- Upright side wall of a small walking robot of about 310 g. It carries the three screws on which one side's legs swing or slide.
- Datum: the floor point under the crank axis; x forward, z up, in mm.
- M3 leg screws at (43, 34), (−43, 34) and (0, 73.5). They leave 3 mm of grip for this part.
- A 3 mm deck butts against the inner face from z = 53 to 56. Ahead of x = 48 it widens to the outer face, so the front edge must stop there. M2 bracket screws at (15, 64), (−43.5, 64), (24, 59.5) and (40.5, 59.5).
- A crank sweeps a 12.9 mm radius about (0, 42), through this part's plane.
- Moving nuts pass overhead at x = 31 to 55, front and rear, down to z = 70.9.
- Load: about 4 N at a leg screw in walking, 33 N if a foot is held at mid stroke while the motor stalls.
- Indoor use; 40,000 a year; serves either side.

Everything this part meets lies in one plane and the grip is 3 mm, so it is a flat plate, laser-cut from 3 mm plywood and painted. With no features on its faces, one plate fits both sides.

The top edge stands at 69.5 mm, which leaves 1.4 mm under the passing nuts. The guide screw sits higher than that, so the middle rises in a round hump to 82 mm. The hump is 43 mm wide at its foot and stays inside the nuts' travel.

An arch in the lower edge, up to 56.5 mm, clears the crank by at least 1.3 mm. On each side of it a lug reaches down to a pivot. The lug ends in a 5 mm radius round the screw, leaving 3.4 mm of wood beside the 3.2 mm hole. It widens to 18 mm at the deck, where a sideways push on a leg bends it most.

The part in build123d (millimetres):

```python
"""Side plate, drawn flat: x forward, y up from the floor point under the crank axis, thickness along z. Names in _Y count rearward, names in _Z upward."""

import math
from build123d import *

PLY = 3
M3_HOLE = 3.2
M2_HOLE = 2.4
PIVOT_Y, PIVOT_Z = 43, 34
GUIDE_Z = 73.5
SIDE_HALF, SIDE_TOP, SIDE_CORNER_R = 48, 69.5, 4
HUMP_HALF, HUMP_TOP = 21.5, 82
LUG_ROOT, LUG_ROOT_R = 30, 3  # the lugs widen toward the deck
ARCH_HALF, ARCH_TOP = 9, 56.5  # clears the crank
DECK_Z = 53  # underside
DECK_TOP = DECK_Z + PLY
BRACKET_UP_HOLE = 8
REAR_BRACKET_Y = 43.5
FRONT_BRACKET_Y = -15
HEAD_BRACKET_HOLES = (7.5, 24)
SIDE_SCREW_Z = 59.5  # of the head brackets
HEAD_Y = -SIDE_HALF


def tangent_point(point, centre, radius, turn):
    """Where a line from the point touches the circle; turn 1 or -1 picks the side."""
    away = Vector(point) - Vector(centre)
    return Vector(centre) + away.normalized().rotate(Axis.Z, turn * math.degrees(math.acos(radius / away.length))) * radius


side_screws = [(y, DECK_TOP + BRACKET_UP_HOLE) for y in (REAR_BRACKET_Y, FRONT_BRACKET_Y)] + [(HEAD_Y + y, SIDE_SCREW_Z) for y in HEAD_BRACKET_HOLES]

lug_r = SIDE_HALF - PIVOT_Y
lug_in = tangent_point((LUG_ROOT, DECK_Z), (PIVOT_Y, PIVOT_Z), lug_r, 1)
with BuildPart() as plate:
    with BuildSketch():
        with BuildLine():
            ThreePointArc((-HUMP_HALF, SIDE_TOP), (0, HUMP_TOP), (HUMP_HALF, SIDE_TOP))
            ThreePointArc((-ARCH_HALF, DECK_Z), (0, ARCH_TOP), (ARCH_HALF, DECK_Z))
            for end in (-1, 1):
                FilletPolyline((end * HUMP_HALF, SIDE_TOP), (end * SIDE_HALF, SIDE_TOP), (end * SIDE_HALF, PIVOT_Z), radius=SIDE_CORNER_R)
                TangentArc((end * SIDE_HALF, PIVOT_Z), (end * lug_in.X, lug_in.Y), tangent=(0, -1))
                FilletPolyline((end * lug_in.X, lug_in.Y), (end * LUG_ROOT, DECK_Z), (end * ARCH_HALF, DECK_Z), radius=LUG_ROOT_R)
        make_face()
    extrude(amount=PLY)
    with Locations((-PIVOT_Y, PIVOT_Z), (PIVOT_Y, PIVOT_Z), (0, GUIDE_Z)):
        Hole(M3_HOLE / 2)
    with Locations(*[(-y, z) for y, z in side_screws]):
        Hole(M2_HOLE / 2)

result = plate.part
```
